The hollow base of an indoor robot arm needs the rear part of its upright wall, forty a year. It is welded between a foot plate and a top plate 162.5 mm apart. The top plate is an octagon 550 mm across, with four sides of 340 mm parallel to x and y and four shorter ones between them, and the wall's outside follows its edge. A front wall closes the rest, but for a window of 264 × 108 mm in its +x side, under a screwed-on panel; the two meet at bearings of 45° and 180° from +x, seen from the centre. The wall carries its share of about 2 kN m of overturning and, when the arm hits its end stop, 1.75 kN m of twist.

The wall has to follow four sides of an octagon and close a box with its neighbour. I make it from one laser-cut strip of S235, bent three times by 45°, because separate flats would add three upright welds. Both ends fall in the middle of a flat side, so the seams are straight butts clear of the bends.

It is 8 thick, with an inside bend radius of 10. Strength does not set that. The front wall's window opens the box, so for the twist I count only the two 340 mm sides parallel to x: 1.75 kN m / 0.54 m = 3.2 kN in each, or 3.2 kN / (340 mm × 8 mm) = 1.2 MPa. Overturning gives about 1 MPa. The thickness gives a stiff box and enough edge for the long welds to both plates. There are no holes, and the cut edges disappear in the seams.

The model, in CadQuery:

```python
"""Rear wall."""

from math import cos, pi, radians, sin, tan
import cadquery as cq


def polar(r, angle):
    return r * cos(radians(angle)), r * sin(radians(angle))


def mirrored(*points):
    """The points, and their images across x = 0."""
    return [*points, *((-p[0], *p[1:]) for p in reversed(points) if p[0])]


def octagon(across, flat, height, r):
    """An octagonal prism with its upright edges rounded."""
    points = mirrored((flat / 2, -across / 2), (across / 2, -flat / 2), (across / 2, flat / 2), (flat / 2, across / 2))
    return cq.Workplane("XY").polyline(points).close().extrude(height).edges("|Z").fillet(r)


BASE_ACROSS, BASE_FLAT, BASE_H = 550, 340, 212
FOOT_T = 30
WALL_T, WALL_BEND = 8, 10  # the bends round the upright edges
TOP_T = 20
RING_SINK = 0.5
WALL_H = BASE_H + RING_SINK - TOP_T - FOOT_T
WALL_SEAMS = (45, 180)  # bearings of the two upright welds


def base_prism(inset=0):
    return octagon(BASE_ACROSS - 2 * inset, BASE_FLAT - 2 * inset * tan(pi / 8), WALL_H, WALL_BEND + WALL_T - inset)


def wall_between(start, end):
    sector = (
        cq.Workplane("XY")
        .polyline([(0, 0), *(polar(BASE_ACROSS, start + (end - start) * k / 4) for k in range(5))])
        .close()
        .extrude(WALL_H)
    )
    return base_prism().cut(base_prism(WALL_T)).intersect(sector)


result = wall_between(*WALL_SEAMS)
```
